In a spin coater, a washable liner has a hole in its floor for the spindle. Design the collar that rises from that hole, so that liquid on the floor stays out of it.

Heights are from the floor of the bowl in which the liner stands, on the spindle's axis.
- Liner floor: 0.5 mm 304 sheet with an 81.2 mm hole. Its wet face is at 11 on the axis and slopes 3°. The joint must be tight.
- Fixed stem: 48 mm across up to 14, then 22 mm up to 30.
- Hub skirt: 30 inside, 34 outside, lower edge at 28.5, turning at up to 7,000 rpm. Drips fall from it.
- A rubber ring, 70 mm across, lies below, its top at 9.

The liner may stray 3.5 mm any way, up and down too, and must touch neither stem nor hub. It lifts off upward once the hub is removed. Solvents and photoresist wet it; 150 are needed each year.

Stray sets the gaps here. The 30 mm opening leaves 4 mm round the stem's thin part, and the top, at 23, leaves 5.5 mm under the skirt. With 3.5 mm of error both stay free, so nothing rubs and the liner needs no adjusting.

The opening's edge stands about 10 mm above the highest floor beside it. Round the opening runs a flat rim 1.5 mm wide. From there the roof falls outward at 15°, so drips that land on the slope run away from the stem. It then turns down into a cylinder 81 mm outside, which fits the floor's hole with 0.1 mm a side.

Not every drip lands on the slope. The skirt drips 15 to 17 mm from the axis. On centre that is mostly over the flat rim, where a drip may run either way; with 3.5 mm of stray the opening's edge lies 18.5 mm out on one side, and drips there fall straight through. A smaller opening can't cure this, since the stem and the stray need 29 mm. These drips run down the stem and over the rubber ring into the bowl, so both must be wiped when the liner is out.

Because the floor slopes, the joint runs between about 8 and 13 in height. The cylinder is straight over all of that and ends at 7.5, so the edge of the hole meets a plain wall all round for laser welding. It also passes 5 mm outside the rubber ring.

It is spun from 0.5 mm 304, the floor's own sheet, and polished after welding.

The part in CadQuery (millimetres):

```python
"""Liner cone. Reaches in under the hub's skirt and sheds the drips that land on its slope, clear of the rubber ring; the liner is lifted by it.
z = 0 is the underside of its flat top, 22.5 above the bowl's floor"""

import math
import cadquery as cq


def tan(degrees):
    return math.tan(math.radians(degrees))


LINER_T = 0.5
HOOD_R = 40
HOOD_BORE = 30
HOOD_TOP_R = 16.5
HOOD_DEPTH = 15
HOOD_SLOPE = 15
BEND_R = 3


def hood(grow):
    """The solid hood, grown by this much at its top, slope and side."""
    rim_z = (HOOD_TOP_R - HOOD_R) * tan(HOOD_SLOPE)
    return (
        cq.Workplane("XZ")
        .polyline([
            (0, -HOOD_DEPTH),
            (0, grow),
            (HOOD_TOP_R + grow * tan(HOOD_SLOPE / 2), grow),
            (HOOD_R + grow, rim_z + grow * tan((90 - HOOD_SLOPE) / 2)),
            (HOOD_R + grow, -HOOD_DEPTH),
        ])
        .close()
        .revolve(360, (0, 0, 0), (0, 1, 0))
        .edges("%CIRCLE and (not <Z)")
        .fillet(BEND_R + grow)
    )


result = (
    hood(LINER_T)
    .cut(hood(0))
    .faces(">Z")
    .workplane(origin=(0, 0, 0))
    .hole(HOOD_BORE)
)
```
